A frame reaches over a roll loader from two columns at its rear. Two identical cross members close it, one over the columns and one at the free front end.

- Datum: the member's middle. Two girders, 150 mm square tube, meet its side with their centres 1,260 mm left and right. The outside must end flush with them, before end caps of 3 mm.
- Flange plates, 220 mm square, are welded below at the same places.
- The frame carries only itself. Over the columns, each girder brings a tipping moment of 1.5 kN m.
- The room's height is short, so the member may not be taller than the girders.
- Sag at the middle: below 1 mm.
- Indoors, painted, 40 a year.

The member may be no taller than the girders and has to meet them face to face, so it gets their outside size: 150 mm square tube, here with a 4.5 mm wall, in S235. Sawn to 2,670 mm, it ends flush with the girders' outer sides.

At 20 kg/m, its own weight over 2,520 mm gives 157 N m. On a section modulus of about 120 cm³ that is 1.3 MPa, with a sag below 0.1 mm. The girders' moment goes down into the flange plates right beside them. If all of it had to run along the beam as torsion, the shear would be 8 MPa. A closed tube is good at this; an open channel of that height would twist far more.

One side wall has four 21 mm holes, at 293 and 880 mm to each side of the middle.

CAD program (build123d, mm):

```python
"""Overhead beam, drawn on end: its length runs along z, with its middle at the origin, and the holes are in the side wall at +x."""

from build123d import *

def grid(firsts, seconds):
    return [(a, b) for a in firsts for b in seconds]


TUBE, TUBE_WALL, TUBE_R = 75, 5, 6
GANTRY = (150, 4.5, 9)
GANTRY_L = 2670
GANTRY_HOLE_X = (-880, -293, 293, 880)


def east(x, spots):
    return [Location((x, y, z), (0, 90, 0)) for y, z in spots]


CUT = Mode.SUBTRACT
SINKING = (Align.CENTER, Align.CENTER, Align.MAX)


def drill(seats, d, depth):
    with Locations(*seats):
        Cylinder(d / 2, depth, align=SINKING, mode=CUT)


def box_section(side=TUBE, wall=TUBE_WALL, r=TUBE_R):
    with BuildSketch() as sketch:
        RectangleRounded(side, side, r)
        RectangleRounded(side - 2 * wall, side - 2 * wall, r - wall, mode=CUT)
    return sketch.sketch


with BuildPart() as piece:
    extrude(box_section(*GANTRY), GANTRY_L / 2, both=True)
    drill(east(GANTRY[0] / 2, grid([0], GANTRY_HOLE_X)), 21, GANTRY[1])

result = piece.part
```
